- Connects a robot arm's turret to its slewing ring, and the ring to the yaw motor below. Datum: the ring's top face.
- Ring: bore 55 mm, 120 mm outside. The part inside 84 mm turns; the rest stands still at the same height. Eight M5 threads on a 65 mm circle; those at 90° and 270° are taken from below.
- Motor side: a sliding coupling disc, 32 mm across. Its slot is 8 mm wide and 5.5 mm deep and opens upward at z = -5 mm.
- Turret: a flat foot with a 20.2 mm centre hole. Its M5 screws go through into the ring.
- Loads: 6 N m of torque and 6.8 N m tilting.
- Gravel must not fall onto the ring's gap.
- One a year.

Ring, coupling and turret must share one axis, so this is a turned part: 6061-T6, with the pilot and the face that meets the ring cut in one chucking.

- A 54.95 mm pilot centres it in the ring. On top, a 20 mm spigot, 2 mm high, centres the turret.
- The plate reaches out to 120 mm and roofs the gap. Only a 78 mm land touches the ring. It stands 1 mm proud, so the rim clears the part that doesn't turn.
- Six 5.5 mm holes use the free threads. The turret's screws pass through and clamp everything at once.
- A tongue, 7.98 mm wide and 32 mm long, is milled under the pilot. It enters the disc's slot by 4.5 mm and stays 1 mm off its floor. At 6 N m its flanks see about 8 MPa at the ends. With no set screw there is nothing to reach inside the ring.

The part in build123d (millimetres):

```python
"""Turntable."""

import math
from build123d import *

LEAD = 0.5  # lead-in at seats and sockets
CLEAR = {2.5: 2.9, 3: 3.4, 4: 4.5, 5: 5.5, 6: 6.6}
RING = (55, 120, 15)  # slewing ring: M5 on 65 inside, on 105 outside
RING_CIRCLES = (65, 105)
TABLE_T = 5
TABLE_LAND = (78, 1)
TABLE_PILOT = (54.95, 4)
TABLE_SPIGOT = (20, 2)  # centres the turret
TABLE_ANGLES = (0, 45, 135, 180, 225, 315)
COUPLING_D = 32  # an Oldham coupling: a clamp hub on the motor, a sliding disc, and a tongue under the turntable
COUPLING_SLOT = (8, 5.5)  # width and depth
COUPLING_TONGUE = (COUPLING_SLOT[0] - 0.02, 5)
TABLE_BOSS = COUPLING_TONGUE[1] + 0.5
Z = Vector(0, 0, 1)
CUT = Mode.SUBTRACT
STANDING = (Align.CENTER, Align.CENTER, Align.MIN)


def facing(at, way, x_dir=None):
    return Location(Plane(origin=at, z_dir=way, x_dir=x_dir))


def polar(r, angle):
    return r * math.cos(math.radians(angle)), r * math.sin(math.radians(angle))


def outline(*points, mode=Mode.ADD):
    turn = sum(a[0] * b[1] - a[1] * b[0] for a, b in zip(points, points[1:] + points[:1]))
    Polygon(*(points if turn > 0 else points[::-1]), align=None, mode=mode)


def block(x, y, z, mode=Mode.ADD):
    """A box between limits; a single number is a width about the middle."""
    limits = [sorted(v) if isinstance(v, tuple) else (-v / 2, v / 2) for v in (x, y, z)]
    with Locations(tuple((a + b) / 2 for a, b in limits)):
        Box(*(b - a for a, b in limits), mode=mode)


def boss(d, at, way, length, mode=Mode.ADD):
    with Locations(facing(at, way)):
        Cylinder(d / 2, length, align=STANDING, mode=mode)


def bore(d, at, way, depth, lead=0):
    boss(d, at, way, depth, CUT)
    if lead:
        with Locations(facing(at, way)):
            Cone(d / 2 + lead, d / 2, lead, align=STANDING, mode=CUT)


def turned(*points):
    """A body of revolution about z, from its (radius, z) corners."""
    with BuildSketch(Plane.XZ) as half:
        outline(*points)
    revolve(half.sketch, Axis.Z)


def steps(start, *stages, edge=LEAD):
    """Corners of a stepped shaft from (diameter, end) stages, with its outer edges chamfered."""
    points, z = [], start
    for k, (d, end) in enumerate(stages):
        rises = k == 0 or stages[k - 1][0] < d
        falls = k == len(stages) - 1 or stages[k + 1][0] < d
        points += [(d / 2 - edge, z), (d / 2, z + edge)] if rises else [(d / 2, z)]
        points += [(d / 2, end - edge), (d / 2 - edge, end)] if falls else [(d / 2, end)]
        z = end
    return [(0, start), *points, (0, z)]


TABLE_SCREWS = [polar(RING_CIRCLES[0] / 2, a) for a in TABLE_ANGLES]


def turntable_outline():
    below = -TABLE_PILOT[1]
    return steps(below - TABLE_BOSS, (COUPLING_D, below), (TABLE_PILOT[0], 0), (TABLE_LAND[0], TABLE_LAND[1]), (RING[1], TABLE_T), (TABLE_SPIGOT[0], TABLE_T + TABLE_SPIGOT[1]), edge=0.4)


tip, (wide, high) = -TABLE_PILOT[1] - TABLE_BOSS, COUPLING_TONGUE
with BuildPart() as table:
    turned(*turntable_outline())
    for s in (-1, 1):
        block((s * wide / 2, s * COUPLING_D), COUPLING_D, (tip, tip + high), CUT)
    for x, y in TABLE_SCREWS:
        bore(CLEAR[5], (x, y, 0), Z, TABLE_T)

result = table.part
```
